The deck of our outdoor robot lifts off for service and has to keep splashing water out of the hull. Design the seal under it.

From the deck's centre (x forward): the deck is 500 × 290 mm. It rests on two side walls, each 8 mm thick, with outer faces 140 from the centre line, and on end lips that reach 21 mm in from the deck's ends. Wheels turn 4 mm outside the walls. M4 screws go through at y = ±136, x = −234 and every 87 mm to 201, and at x = ±240, y = ±45. The gap left for the seal is 1.7 mm.

A fixed round post, 120 mm in diameter, comes up through a 122 mm hole in the deck at x = 77. That gap must be closed too, and the deck must still slide up the post. Quantity: 30 a year.

One flat piece closes both the rim and the post. It is cut by laser from 2 mm nitrile sheet, which needs no die at 30 a year, and is glued under the deck so that it lifts off with it. In the 1.7 mm gap it is squeezed by 15%.

The frame is 500 × 280 mm, flush with the walls, so nothing hangs out towards the wheels. Its ends are 20 mm wide, inside the 21 mm lips. Its sides are 11 mm wide, which covers the 8 mm wall and leaves rubber on both sides of the 4.5 mm screw holes.

Round the post runs a ring with a 118.4 mm hole. Stretched over 120 mm it grips the post and covers the 1 mm gap in the deck. A 20 mm band across the deck ties the ring to the frame.

CAD program (CadQuery, mm):

```python
"""Deck gasket. Glued under the deck: a frame no wider than the hull, clear of the pulleys, and a band across it that is stretched round the pedestal. x = 0 lies 29 behind the deck's centre."""

import cadquery as cq

CLEAR = {3: 3.4, 4: 4.5, 5: 5.5, 6: 6.6, 8: 9}
SIDES = (-1, 1)  # right, left


def grid(xs, ys):
    return [(x, y) for x in xs for y in ys]


HULL_IN = 132
WALL_T = 8
HULL_OUT = HULL_IN + WALL_T
DECK_X = 29
DECK_L = 500
DECK_W = 290
GASKET_T = 2
GASKET_W = 20
DECK_SIDE_X = [-205 + 87 * k for k in range(6)]
DECK_END_X, DECK_END_Y = (-211, 269), (-45, 45)
DECK_SCREWS = grid(DECK_SIDE_X, [s * (HULL_IN + WALL_T / 2) for s in SIDES]) + grid(DECK_END_X, DECK_END_Y)
MAST_X = 106
PEDESTAL_D = 120

opening = (
    cq.Workplane("XY", origin=(DECK_X, 0, 0))
    .rect(DECK_L - 2 * GASKET_W, DECK_W - 2 * (GASKET_W - 4))
    .extrude(GASKET_T)
    .edges("|Z")
    .fillet(4)
)
band = (
    cq.Workplane("XY", origin=(MAST_X, 0, 0))
    .rect(GASKET_W, DECK_W - GASKET_W)
    .extrude(GASKET_T)
)
ring = cq.Workplane("XY", origin=(MAST_X, 0, 0)).circle(PEDESTAL_D / 2 + 8).extrude(GASKET_T)

result = (
    cq.Workplane("XY", origin=(DECK_X, 0, 0))
    .rect(DECK_L, 2 * HULL_OUT)
    .extrude(GASKET_T)
    .edges("|Z")
    .fillet(2)
    .cut(opening)
    .union(band)
    .union(ring)
    .faces(">Z")
    .workplane(origin=(0, 0, 0))
    .pushPoints([(MAST_X, 0)])
    .hole(PEDESTAL_D - 1.6)
    .faces(">Z")
    .workplane(origin=(0, 0, 0))
    .pushPoints(DECK_SCREWS)
    .hole(CLEAR[4])
)
```
